- Purpose: stops two stacked 9 V batteries from sliding out of the back of a small sumo robot. It comes off at every battery change.
- Datum: the lower of two M2.5 threads in an upright face 18 mm wide; x across, z up. The second thread is at z = 10, and the face ends at z = 13.
- Batteries: x = -24.4 to 22; the lower spans z = 13 to 30.5, the upper z = 30.5 to 48. Their backs lie 0.25 mm or more ahead of the face.
- Bumper bar: top at z = -4.
- Wheels: from x = ±37.
- Gauge: 3.2 mm of depth behind the face, screw heads included.
- Load: each battery presses back with about 0.6 N when the robot accelerates at its grip limit.
- Indoor use, one a year. Every gram counts.

Two light batteries need only a stop, so 1 mm 5052-H32 sheet is enough. It is laser-cut and painted, with no folds. With a screw head of 1.4 mm it takes 2.4 of the 3.2 mm behind the face.

The plate is 60 mm wide at the foot and narrows to a 10 mm neck. Its tip reaches z = 41, which is 1.75 mm past the upper battery's middle, so that battery cannot tip out over it. The taper saves about 2.4 g against a full rectangle.

Bending is slight: 0.6 N acting 26 mm and 0.6 N acting 9 mm above the supporting face give 21 N mm. Counting only the face's 18 mm of width, that is 21 / 3 = 7 MPa.

Two screws in 2.9 mm holes on the centre line are all there is to undo. The foot stays 1 mm above the bumper bar.

The model, in build123d:

```python
"""Rear plate. Keeps both batteries in the tray.

Drawn flat: x runs across, y up from the foot's edge, and z through the sheet. The brief's datum, the lower screw's hole, is at y = 3.
The constants that end in _Z are heights above the ground, which lies 12 mm below that datum.
"""

from build123d import *

SHEET = 1
M1_6 = 1.6
M2 = 2
M2_5 = 2.5
CLEAR = {M1_6: 1.8, M2: 2.4, M2_5: 2.9}
REAR_SCREW_Z = (12, 22)
REAR_HALF, REAR_TOP_HALF = 30, 5
REAR_Z, REAR_KNEE_Z, REAR_NECK_Z = 9, 23, 48
REAR_TOP_Z = 53  # the tip reaches past the upper battery's middle


def both_sides(half):
    """The closed outline of a symmetric piece, from the corners of its +x half."""
    return half + [(-x, y) for x, y in reversed(half)]


def rear_plate_blank():
    with BuildSketch() as blank:
        Polygon(*both_sides([(REAR_HALF, 0), (REAR_HALF, REAR_KNEE_Z - REAR_Z), (REAR_TOP_HALF, REAR_NECK_Z - REAR_Z),
                             (REAR_TOP_HALF, REAR_TOP_Z - REAR_Z)]), align=None)
        fillet(blank.vertices(), 2)
        with Locations([(0, z - REAR_Z) for z in REAR_SCREW_Z]):
            Circle(CLEAR[M2_5] / 2, mode=Mode.SUBTRACT)
    return blank.sketch


with BuildPart() as plate:
    extrude(rear_plate_blank(), SHEET)

result = plate.part
```
